One of two uprights in a robot's lift frame, and the one that sets the lift's direction. 300 are needed a year. Datum: the middle screw in its foot; x inward, y rear, z up, mm.

- Stands between base and top flange, 587 apart. Each holds it by five M5 screws, at (0, 0) and (±6, ±23).
- Dowels of 5: fixed in the base at (−12, ±12); entering the flange at (0, ±12).
- Guide rail 20 wide, 580 long, seated at x 12; M5 screws every 60 from z 23 to 563. It needs a straight edge to lie against.
- Sheet covers lie at x −18.5, with M3 screws at y 21 and z 5, 118, 231, 344, 457, 528. In front of y −27 they curve inward at R75.5 about x 57.
- A lift overrun pulls 6.5 kN along an upright line at y 97.
- At most 2.8 kg.

The overrun bends the post with 6,500 x 97 = 630 N m, so I make it deep from front to rear: 62 mm, and 31.5 mm thick. Through a pocket the section modulus is about 17,000 mm³. Bending and pull together give about 42 MPa, which is easy for 6061-T6. The rear end screws are the tighter limit and need a test.

A solid bar would weigh 3.0 kg. Nine pockets in the outer face, 15 mm deep, bring it to 2.4 kg. The 14 mm ribs between them stand behind the rail screws, so the metal is full depth there.

The rail lies in a seat 1 mm deep and 20.5 mm wide: one edge is the datum, and the 0.5 mm is free on the other side. It is all milled from bar. The foot's dowel holes are a slip fit on the base's pins, while the head grips its own. A 5 mm bevel on the front outer edge clears the cover's curve, which a square corner would just touch.

The model, in build123d:

```python
"""Left post. Dowelled to base and flange: its rail is the datum of the lift."""

from build123d import *

BODY_W = 250  # over the front cover
BODY_H = 603
SHEET = 1.5
SEAM_Z = [17 + 113 * k for k in range(5)] + [540]
BASE_T = 12
FLANGE_PILOT = 4  # height of the step that the covers close round
CEILING = BODY_H - FLANGE_PILOT
POST_X = 105
POST_Y = -21
POST_SCREW_STEP = (6, 23)  # from the middle screw, in x and y
POST_IN = 92
POST_OUT = BODY_W / 2 - SHEET
POST_W = 62
POST_H = CEILING - BASE_T
POST_BEVEL = 5
POST_POCKET_Y = (-22, 14)  # from, to
POST_POCKET_DEPTH = 15
POST_RIB = 14  # behind each rail screw
FOOT_DOWEL_X = 117
HEAD_DOWEL_X = POST_X
DOWEL_STEP = 12
DOWEL_D = 5
DOWEL_SEAT = 8
RAIL_X = 93  # its seat
RAIL_Z = 305  # its middle
RAIL_W = 20  # size 20 profile rail
RAIL_PITCH = 60
RAIL_SCREWS = 10
GAP = 0.5
PITCH = {2: 0.4, 2.5: 0.45, 3: 0.5, 4: 0.7, 5: 0.8, 6: 1, 8: 1.25}
POCKET_R = 6.5  # inside corners, for a cutter of 12
PRESS = 0.02  # off a hole that grips a pin
UP = (0, 0, 1)
DOWN = (0, 0, -1)
HANGING = (Align.CENTER, Align.CENTER, Align.MAX)
CUT, BOTH = Mode.SUBTRACT, (-1, 1)


def corners(w, h, centre=(0, 0)):
    return [(centre[0] + i * w / 2, centre[1] + j * h / 2) for i in BOTH for j in BOTH]


def facing(way, *points):
    """Places on a face that looks along way."""
    return [Location(Plane(point, z_dir=way)) for point in points]


def level(z, points, way=UP):
    return facing(way, *[(x, y, z) for x, y in points])


def placed(frame, places):
    return [frame * place for place in places]


def block(x, y, z, mode=Mode.ADD):
    with Locations((min(x), min(y), min(z))):
        Box(abs(x[1] - x[0]), abs(y[1] - y[0]), abs(z[1] - z[0]), align=Align.MIN, mode=mode)


def drill(places, d, depth):
    with Locations(*places):
        Cylinder(d / 2, depth, align=HANGING, mode=CUT)


def tap(places, m, depth):
    """A blind thread, drilled two pitches deeper."""
    drill(places, m - PITCH[m], depth + 2 * PITCH[m])
    drill(places, m, depth)


POST_HOLES = corners(2 * POST_SCREW_STEP[0], 2 * POST_SCREW_STEP[1]) + [(0, 0)]
BASE_DOWELS, FLANGE_DOWELS = ([(-x, POST_Y + side * DOWEL_STEP) for side in BOTH] for x in (FOOT_DOWEL_X, HEAD_DOWEL_X))
RAIL_HOLES = [RAIL_PITCH * (k - (RAIL_SCREWS - 1) / 2) for k in range(RAIL_SCREWS)]
POST_POCKETS = [(sum(POST_POCKET_Y) / 2, RAIL_Z - BASE_T + z + RAIL_PITCH / 2) for z in RAIL_HOLES[:-1]]
LEFT_POST, RIGHT_POST = (Pos(side * POST_X, POST_Y, BASE_T) for side in BOTH)


def post_holes(side):
    """For the rail, and for the covers' seam."""
    seat, outer = (side * (x - POST_X) for x in (RAIL_X, POST_OUT))
    return (facing((-side, 0, 0), *[(seat, 0, RAIL_Z - BASE_T + z) for z in RAIL_HOLES]),
            facing((side, 0, 0), *[(outer, -POST_Y, z - BASE_T) for z in SEAM_Z]))


POST_FOOT_DOWELS, POST_HEAD_DOWELS = placed(LEFT_POST.inverse(), level(BASE_T, BASE_DOWELS, DOWN)), placed(LEFT_POST.inverse(), level(CEILING, FLANGE_DOWELS))


def post(side):
    """Carries a rail in a shallow seat on its inner face and the covers' seam on its ribbed outer face."""
    inner, seat, outer = (side * (x - POST_X) for x in (POST_IN, RAIL_X, POST_OUT))
    rail_holes, cover_holes = post_holes(side)
    with BuildPart() as bar:
        block((inner, outer), (-POST_W / 2, POST_W / 2), (0, POST_H))
        chamfer(bar.edges().filter_by(Axis.Z).sort_by_distance((outer, -POST_W / 2, 0))[0], POST_BEVEL)  # clears the cover's corner
        block((inner, seat), (-RAIL_W / 2, RAIL_W / 2 + GAP), (0, POST_H), CUT)
        with BuildSketch(Plane.YZ.offset(outer)):
            with Locations(*POST_POCKETS):
                RectangleRounded(POST_POCKET_Y[1] - POST_POCKET_Y[0], RAIL_PITCH - POST_RIB, POCKET_R)
        extrude(amount=-side * POST_POCKET_DEPTH, mode=CUT)
        tap(rail_holes, 5, 12.5)
        tap(cover_holes, 3, 6)
        tap(level(0, POST_HOLES, DOWN) + level(POST_H, POST_HOLES), 5, 11)
    return bar.part


with BuildPart() as bar:
    add(post(-1))
    drill(POST_FOOT_DOWELS, DOWEL_D + PRESS, DOWEL_SEAT)
    drill(POST_HEAD_DOWELS, DOWEL_D - PRESS, DOWEL_SEAT)

result = bar.part
```
